Coil winder: a steel ring spins at 1,000 rpm and lays enamelled wire round a core. Rollers inside the ring carry and guide it. Distances are in mm along the roller's axis, forward from the head plate.

- The ring has a bore of 135 and is 5 wide, centred at 27, with inner corners of radius 2. The roller's axis is 54.5 from the ring's.
- Wire sweeps across the ring's front side, in the plane at 29.5, and must slide over the roller without catching.
- A steel hub is pressed in from behind: 18.06 across from 13 to 23, then 11.06 up to 30. An M4 set screw at 18 stands out of the hub and pins the roller.
- The bearing housing behind ends at 12.
- A belt presses the ring inward with 157 N; the worst-placed roller takes 157 × sin 41°/sin 70° = 110 N of this. The wire's pull, up to 30 N, comes on top.
- The roller wears and is replaced by the customer. 450 a year.

Acetal runs against the polished ring without scoring it and is smooth enough for enamelled wire to slide over. At 450 a year the roller is turned from rod, since a mould would not pay.

The two axes fix the running diameter: 2 × (67.5 - 54.5) = 26. The roller therefore turns at 1,000 × 135/26 = 5,190 rpm.

The groove has the ring's own section with 0.02 to spare, 5.04 wide with corners of 2.02, so both rounded corners of the ring bear and hold it sideways. Behind the ring the flank stands 1.5 high. In front it is only 0.8 high and stops in the wire's plane at 29.5, and from there the face drops as a cone to 20 across. The wire meets a low edge and rides over it.

The bores of 18 and 11 grip the hub with 0.06 of press. The narrow one lies under the groove, where it leaves 7.5 of acetal. A 4.1 hole lets the set screw through.

CAD program (CadQuery, mm):

```python
"""Shuttle roller."""

import cadquery as cq

RING_W = 27
RING_WIDE = 5
RING_CORNER = 2
WIRE_W = RING_W + RING_WIDE / 2  # the wire sweeps over the ring's front side and the roller's lip in this plane
ROLLER_D, ROLLER_ROOT, ROLLER_GROOVE_R, ROLLER_LIP, ROLLER_FACE, ROLLER_FACE_D = 29, 26, RING_CORNER + 0.02, 0.8, 30, 20
ROLLER_HUB = (18, 11)
ROLLER_HUB_W = 23
ROLLER_SCREW_HOLE = 4.1
CARTRIDGE_W = (-20, 12)
NOSE_W = CARTRIDGE_W[1]
COLLAR_W = NOSE_W + 1
ROLLER_SCREW_W = 18


def turned(profile):
    """Revolves a closed profile of (diameter, z) about z."""
    return cq.Workplane("XZ").polyline([(d / 2, z) for d, z in profile]).close().revolve(360, (0, 0), (0, 1))


def make_shuttle_roller():
    """Its groove has the ring's section, so that both round corners bear; its coned face lets the wire ride over."""
    root, lip, half = ROLLER_ROOT / 2, ROLLER_ROOT + 2 * ROLLER_LIP, RING_WIDE / 2 - RING_CORNER + ROLLER_GROOVE_R
    groove = (
        cq.Workplane("XZ")
        .moveTo(ROLLER_D, RING_W - half)
        .lineTo(ROLLER_D, RING_W + half)
        .lineTo(root + ROLLER_GROOVE_R, RING_W + half)
        .tangentArcPoint((root, RING_W + half - ROLLER_GROOVE_R), relative=False)
        .lineTo(root, RING_W - half + ROLLER_GROOVE_R)
        .tangentArcPoint((root + ROLLER_GROOVE_R, RING_W - half), relative=False)
        .close()
        .revolve(360, (0, 0), (0, 1))
    )
    screw_hole = cq.Workplane("YZ", origin=(0, 0, ROLLER_SCREW_W)).circle(ROLLER_SCREW_HOLE / 2).extrude(ROLLER_D)
    return (
        turned([(0, COLLAR_W), (ROLLER_D - 1, COLLAR_W), (ROLLER_D, COLLAR_W + 0.5), (ROLLER_D, RING_W), (lip, RING_W), (lip, WIRE_W),
                (ROLLER_FACE_D, ROLLER_FACE), (0, ROLLER_FACE)])
        .cut(groove)
        .faces("<Z")
        .workplane(origin=(0, 0, COLLAR_W))
        .cboreHole(ROLLER_HUB[1], ROLLER_HUB[0], ROLLER_HUB_W - COLLAR_W)
        .cut(screw_hole)
    )


result = make_shuttle_roller()
```
